Design the left housing of a crawler's front gearbox; it also carries the motor. Datum: output axis, y rearward, z up; x leftward from the box's right face.

- Bearings, x 18.5 to 21.5: 10 mm outside at (18, 0), 8 mm at (32.7, 6).
- Gear tips: output 27.5 mm, x 12.5 to 18; at (18, 0) 25.4, x 8 to 12, and 11.7, x 12 to 18; at (32.7, 6) 27, x 4.5 to 7.5.
- Left face, x = 22.5: tube spigot 15 x 4, M2.5 screws on radius 10.5 at 60, 180, 300°; motor at (48.8, 2), 14 mm opening, M3 screws 19 apart along 76°; link post, M2.5 at (23.2, 19.3) and (42, 19.4).
- Cover: meets at x = 2.5 behind y = 18, x = 11 ahead.

Stall: 210 N on the larger bearing, 66 N on the post. Grit, splashes. 150 yearly.

Two bearing seats must hold their centres to each other and to the cover, so I mill the case from 6061 billet. Gear room, seats and dowel holes are cut from the open side; the spigot's seat follows from the back.

The back wall is 4 mm thick and takes each 3 mm bearing with a smaller hole behind it. Seats of 10.02 and 8.02 mm leave a film for retaining compound. At 210 N the larger one sees 210/(10 x 3) = 7 MPa.

The room clears the gear tips by 0.8 mm. That leaves walls of 2.0 mm round the output gear and 1.7 over the spur, where a flat-topped block gives the link post's threads their depth. A scallop in the back thins the spur's wall to 1.1 mm at one place.

The motor's M3 holes run through the whole depth beside the pinion's room, so its screws go in from the cover side. Two 2.5 mm dowels place the cover and four M2.5 screws hold it.

The model, in CadQuery:

```python
"""Front case. Here x points rearward, y up and z leftward from the box's right face: the brief's y, z and x. It opens to the right; the motor and the link post are bolted to its back, the left face."""

from math import acos, atan2, copysign, cos, degrees, dist, radians, sin
import cadquery as cq


def polar(centre, radius, angle):
    return (centre[0] + radius * cos(radians(angle)), centre[1] + radius * sin(radians(angle)))


EDGE = 0.3  # lead-in chamfer
CLEAR = {2: 2.2, 2.5: 2.7, 3: 3.2, 4: 4.2}
PITCH = {2: 0.4, 2.5: 0.45, 3: 0.5, 4: 0.7}
DOWEL_HOLE = 2.48
GLUE_GAP = 0.02
GEAR_BEARING = (3, 8, 3)
COUNTER_BEARING = (6, 10, 3)  # beside the last pinion, which leans on it with 210 N at stall
SPUR, INPUT_PINION = (0.5, 52, 0, 4.5, 7.5), (0.6, 12, 0.3, 7.5, 12.4)
COUNTER_WHEEL, COUNTER_PINION = (0.6, 41, -0.3, 8, 12), (0.8, 12, 0.3, 12, 18)
OUTPUT_GEAR = (0.8, 33, -0.3, 12.5, 18)
MOTOR_PINION_TEETH = 14  # gives 34.9 : 1
WALL, CASE_W = 4, 18.5


def tip_d(gear):
    return gear[0] * (gear[1] + 2 + 2 * gear[2])


def centres(a, b):
    return a[0] * (a[1] + b[1]) / 2


AXLE = (0, 0)
GEAR_ROOM = 0.8
GEAR_SEAT, COUNTER_SEAT = ((size[1] + GLUE_GAP, size[2], size[1] - 2) for size in (GEAR_BEARING, COUNTER_BEARING))  # bore, depth, hole behind it
FAR_SEATS = (COUNTER_SEAT, GEAR_SEAT)
SPIGOT_D, FLANGE_PCR, FLANGE_SCREWS = 15, 10.5, {"Front": (60, 180, 300), "Rear": (20, 140, 260)}
CASE_THREAD_L = 7.5
DOWEL_DEPTH = 4
CASE_BOSS_R = 2.8
CASE_FILLET = 3.1


def gear_train(counter, input_, motor):
    """Centres of the countershaft, the input shaft and the motor, each at its angle from the one before."""
    a = polar(AXLE, centres(OUTPUT_GEAR, COUNTER_PINION), counter)
    b = polar(a, centres(COUNTER_WHEEL, INPUT_PINION), input_)
    return a, b, polar(b, SPUR[0] * (SPUR[1] + MOTOR_PINION_TEETH) / 2, motor)


FRONT_FOLD = (0, 22, -14)
FRONT_TRAIN = gear_train(*FRONT_FOLD)
BOX_W = CASE_W + WALL
FRONT_CASE_R, MOTOR_RING_R = 16.6, 15
FRONT_BEVEL = 0.6
BOX = (20.5, 44.5, 22)  # the flat-topped block over the spur: from, to, top
FRONT_MOTOR = (14, 19)  # 28 mm outrunner face: pilot bore, which passes a long-boss pinion and is its room; screw spacing
CAP_SEAM, NOSE_SEAM, SEAM_STEP = 2.5, 11, 18  # case and cover part at these two depths, behind and before this step
SCALLOP = ((15.3, 16.6), 5, 14)  # in the case's back, between nose and block: centre, radius, floor
POST_SCREWS = [(23.2, 19.3), (42, 19.4)]
FRONT_BOSS_ANGLE = 128
FRONT_BOSS = polar(AXLE, 17, FRONT_BOSS_ANGLE)
CAP_SCREWS, STEP_SCREW = [(32, -11.8), polar(FRONT_TRAIN[2], 10.5, 40)], (9.5, -13.9)
FRONT_DOWELS = [((8.6, 14.3), NOSE_SEAM), (polar(FRONT_TRAIN[2], 11, -60), CAP_SEAM)]  # each with its seam


def bore(body, z, places, d, depth):
    """Plain holes from level z: up, or down if the depth is negative."""
    return body.cut(cq.Workplane("XY", origin=(0, 0, z)).pushPoints(places).circle(d / 2).extrude(depth))


def seat(body, z, place, d, depth):
    """A hole for a bearing or a spigot, with a lead-in."""
    lead_in = cq.Solid.makeCone(d / 2 + EDGE, d / 2, EDGE, cq.Vector(*place, z), cq.Vector(0, 0, copysign(1, depth)))
    return bore(body, z, [place], d, depth).cut(cq.Workplane(obj=lead_in))


def tapped(body, z, places, d, depth):
    """Blind threads, with the tap drill running on beyond them."""
    body = bore(body, z, places, d, depth)
    return bore(body, z, places, d - PITCH[d], depth + copysign(2 * PITCH[d], depth))


FLANGE_HOLES = {end: [polar(AXLE, FLANGE_PCR, a) for a in angles] for end, angles in FLANGE_SCREWS.items()}


def motor_holes(train, fold, face):
    return [polar(train[2], face[1] / 2, fold[2] + turn) for turn in (90, -90)]


def room_d(gear):
    return tip_d(gear) + 2 * GEAR_ROOM


def front_outline():
    """The front gearbox's outline, from the cap's seam to the back."""
    height = BOX_W - CAP_SEAM
    fillet = CASE_FILLET - 1
    waist, motor = (BOX[0] + 2, 0), FRONT_TRAIN[2]
    way = degrees(atan2(motor[1] - waist[1], motor[0] - waist[0]))
    lean = degrees(acos((FRONT_CASE_R - MOTOR_RING_R) / dist(waist, motor)))

    # where the fillets beside the boss touch the case and the boss, as angles to either side of the boss
    reach, case_r, boss_r = dist(AXLE, FRONT_BOSS), FRONT_CASE_R + fillet, CASE_BOSS_R + fillet
    on_case = degrees(acos((case_r**2 + reach**2 - boss_r**2) / (2 * case_r * reach)))
    on_boss = degrees(acos((case_r**2 - reach**2 - boss_r**2) / (2 * boss_r * reach)))
    boss_start = FRONT_BOSS_ANGLE - on_case

    body = (
        cq.Workplane("XY", origin=(0, 0, CAP_SEAM))
        .moveTo(0, FRONT_CASE_R)
        .threePointArc(polar(AXLE, FRONT_CASE_R, (90 + boss_start) / 2), polar(AXLE, FRONT_CASE_R, boss_start))
        .tangentArcPoint(polar(FRONT_BOSS, CASE_BOSS_R, FRONT_BOSS_ANGLE - on_boss), relative=False)
        .threePointArc(
            polar(FRONT_BOSS, CASE_BOSS_R, FRONT_BOSS_ANGLE),
            polar(FRONT_BOSS, CASE_BOSS_R, FRONT_BOSS_ANGLE + on_boss),
        )
        .tangentArcPoint(polar(AXLE, FRONT_CASE_R, FRONT_BOSS_ANGLE + on_case), relative=False)
        .threePointArc((-FRONT_CASE_R, 0), (0, -FRONT_CASE_R))
        .lineTo(waist[0], -FRONT_CASE_R)
        .threePointArc(polar(waist, FRONT_CASE_R, (way - lean - 90) / 2), polar(waist, FRONT_CASE_R, way - lean))
        .lineTo(*polar(motor, MOTOR_RING_R, way - lean))
        .threePointArc(polar(motor, MOTOR_RING_R, way), polar(motor, MOTOR_RING_R, way + lean))
        .lineTo(*polar(waist, FRONT_CASE_R, way + lean))
        .lineTo(waist[0] - 1, FRONT_CASE_R)  # inside the block
        .close()
        .extrude(height)
    )
    block = (
        cq.Workplane("XY", origin=(BOX[0], 0, CAP_SEAM))
        .box(BOX[1] - BOX[0], BOX[2], height, centered=False)
        .edges("|Z and >Y")
        .fillet(1)
    )
    # inside corners beside the block, rounded for the cutter
    corners = [(BOX[0], FRONT_CASE_R), (BOX[1], 16.9)]
    return (
        body.union(block)
        .edges("|Z")
        .filter(lambda e: any(dist((e.Center().x, e.Center().y), c) < 0.5 for c in corners))
        .fillet(fillet)
    )


reach = 4 * FRONT_CASE_R
before_step = cq.Workplane("XY", origin=(SEAM_STEP - reach, 0, CAP_SEAM)).box(
    reach, 2 * reach, NOSE_SEAM - CAP_SEAM, centered=(False, True, False)
)
centre, radius, floor = SCALLOP

case = front_outline().cut(before_step)
case = bore(case, floor, [centre], 2 * radius, BOX_W - floor)
case = case.faces(">Z").edges().chamfer(FRONT_BEVEL)

# room for the gears
for place, gear in zip((AXLE, *FRONT_TRAIN), (OUTPUT_GEAR, COUNTER_PINION, SPUR)):
    case = bore(case, CAP_SEAM, [place], room_d(gear), CASE_W - CAP_SEAM)
case = bore(case, CAP_SEAM, [FRONT_TRAIN[0]], room_d(COUNTER_WHEEL), OUTPUT_GEAR[3] - CAP_SEAM)

# the motor's pilot bore and its pinion's room, in one
case = bore(case, CAP_SEAM, [FRONT_TRAIN[2]], FRONT_MOTOR[0], BOX_W - CAP_SEAM)

# the gear shafts' bearing seats in the wall's inner face, each with a hole behind it
for place, (d, depth, relief) in zip(FRONT_TRAIN, FAR_SEATS):
    case = seat(case, CASE_W, place, d, depth)
    case = bore(case, CASE_W, [place], relief, WALL)

case = seat(case, BOX_W, AXLE, SPIGOT_D, -WALL)
case = bore(case, BOX_W, FLANGE_HOLES["Front"], 2.5, -WALL)
case = bore(case, BOX_W, motor_holes(FRONT_TRAIN, FRONT_FOLD, FRONT_MOTOR), CLEAR[3], -BOX_W)
case = tapped(case, BOX_W, POST_SCREWS, 2.5, -CASE_THREAD_L)
case = tapped(case, CAP_SEAM, CAP_SCREWS, 2.5, CASE_THREAD_L)
case = tapped(case, NOSE_SEAM, [STEP_SCREW, FRONT_BOSS], 2.5, CASE_THREAD_L)
case = bore(case, BOX_W, [FRONT_BOSS], 2.5 - PITCH[2.5], -BOX_W)
for place, seam in FRONT_DOWELS:
    case = bore(case, seam, [place], DOWEL_HOLE, DOWEL_DEPTH)

result = case
```
